A leg trainer's base comes in two parts, so that it can be carried down stairs. This member joins the rear foot to the front base, low down along the centre line.

Each end is welded to an upright flange plate, 50 mm high and 114 mm wide. The plates' facing sides are 1,250 mm apart, with their centres 75 mm above the floor. M10 bolts pass through each plate 40 mm to either side of the centre, and their 20 mm washers and a spanner need room beside the member.

Allow for 3 kN of push or pull along the member, from the load on the sloping rails. People will also step on it: take a 140 kg user at the middle. Water may lie on the floor. One per machine makes 1,500 a year.

Stepping on it is the harder case. A 50 × 50 × 2 box in S235 gives 1,400 N × 1,250 / 4 / 5,660 mm³ = 77 MPa. The 3 kN along it adds about 8 MPa, and buckling is no concern, with an Euler load near 190 kN.

A 50 mm square matches the flange's height, and it leaves 15 mm between the tube's side and each bolt's axis. That clears the 10 mm radius of the washer.

The tube is sawn square to 1,250 mm. The flange plates close both ends, so a 4 mm vent is drilled in the underside, 70 mm from the rear end. It faces down, where water does not collect in it. Powder coating follows welding.

CAD program (FreeCAD, mm):

```python
"""Connecting tube.

x runs forward from the axis of the rear foot's cross tube, 30 mm behind this
tube's rear end, to that of the front base's cross tube at CROSS_X.
z = 0 is this tube's own axis, 75 mm above the floor.
"""

import FreeCAD as App
import Part
from FreeCAD import Vector

TUBE = 50
WALL = 2
FLAT = 5
VENT = 4
HALF = TUBE / 2
CROSS_X = 1310


def length_of(w, h, r, start, end):
    box = Part.makeBox(end - start, w, h, Vector(start, -w / 2, -h / 2))
    along_x = [e for e in box.Edges if abs(e.tangentAt(e.FirstParameter).x) > 0.99]
    return box.makeFillet(r, along_x)


start, end = HALF + FLAT, CROSS_X - HALF - FLAT
bore = TUBE - 2 * WALL

tube = length_of(TUBE, TUBE, 2 * WALL, start, end).cut(
    length_of(bore, bore, WALL, start, end)
)

# lets the air out of a tube that is welded shut
vent = Part.makeCylinder(VENT / 2, 10, Vector(2 * TUBE, 0, -HALF - 5))

result = tube.cut(vent)
Part.show(result)
```
